- Guides the wires through the middle of an arm joint and stands still while the motor shaft spins round it at up to 2525 rpm.
- Datum: z along the joint axis. The output flange's face is at z = -71.
- Bearings with 17 mm bores, 4 wide: from z = -65.8 and from z = 44.9.
- A sheet stay with a 17 mm hole, z 49.3 to 51.3, keeps it from turning.
- An encoder reader, bore 17.1, is glued on near the output face.
- The spinning shaft's bore is 19 mm.
- Inside: a wire bundle 9 mm across, which twists by ±175°, and a flat lead 1.2 thick along the wall.
- A nylon snap bush for a 14 mm hole is pressed 4 mm deep into each end, where the wires leave; its own bore is 12.8 mm.
- It enters from the output end, pushed by a flat ram together with the flange.
- Load: bearing drag only. Yearly need: 150.

Nothing but bearing drag loads this tube, so aluminium is enough, and room for the wires decides the wall. The outside is fixed by 17 mm bores; a 14 mm bore leaves a 1.5 mm wall and lets the bundle twist beside the flat lead. It also takes the end bushes, in whose 12.8 mm bore 6.4 - 4.5 - 1.2 = 0.7 mm is left between bundle and lead.

It is turned to 17.01 mm over its whole length. That is 0.01 mm tight in both bearings and the stay, a light press that spares thin rings. It also keeps about 1 mm clear of the spinning shaft. A single diameter lets it pass the front bearing and go on to the rear one, with a small chamfer to lead it in.

The length is 122.3 mm. The foot ends flush with the flange's face, so one flat ram drives both, and the top ends flush with the stay.

The part in CadQuery (millimetres):

```python
"""Large cable tube."""

import cadquery as cq

SNUG = 0.01
out = 71
ledge = 26
cover_t = 6
tube = 17
tube_bore = 14
brake = (60, 50, 3)
clip = (22.9, 1.2)
BRAKE_LIFT = 2
BRAKE_SPRING = 0.8
BRAKE_COLLAR = 2
ENCODER_H = 10

cover_top = ledge + cover_t

# The shaft's shoulder for the brake's collar.
collar_z = cover_top + BRAKE_LIFT + brake[2] + BRAKE_SPRING

# Where the encoder's carrier begins, over the collar's circlip.
ring_z = collar_z + BRAKE_COLLAR + clip[1] + 0.3

low, high, r = -out, ring_z + ENCODER_H, (tube + SNUG) / 2

result = (
    cq.Workplane("XY", origin=(0, 0, low))
    .circle(r)
    .circle(tube_bore / 2)
    .extrude(high - low)
    .faces("<Z").edges(cq.selectors.RadiusNthSelector(1)).chamfer(0.3)
    .faces(">Z").edges(cq.selectors.RadiusNthSelector(1)).chamfer(0.2)
    .faces(">Z").edges(cq.selectors.RadiusNthSelector(0)).chamfer(0.5)
)
```
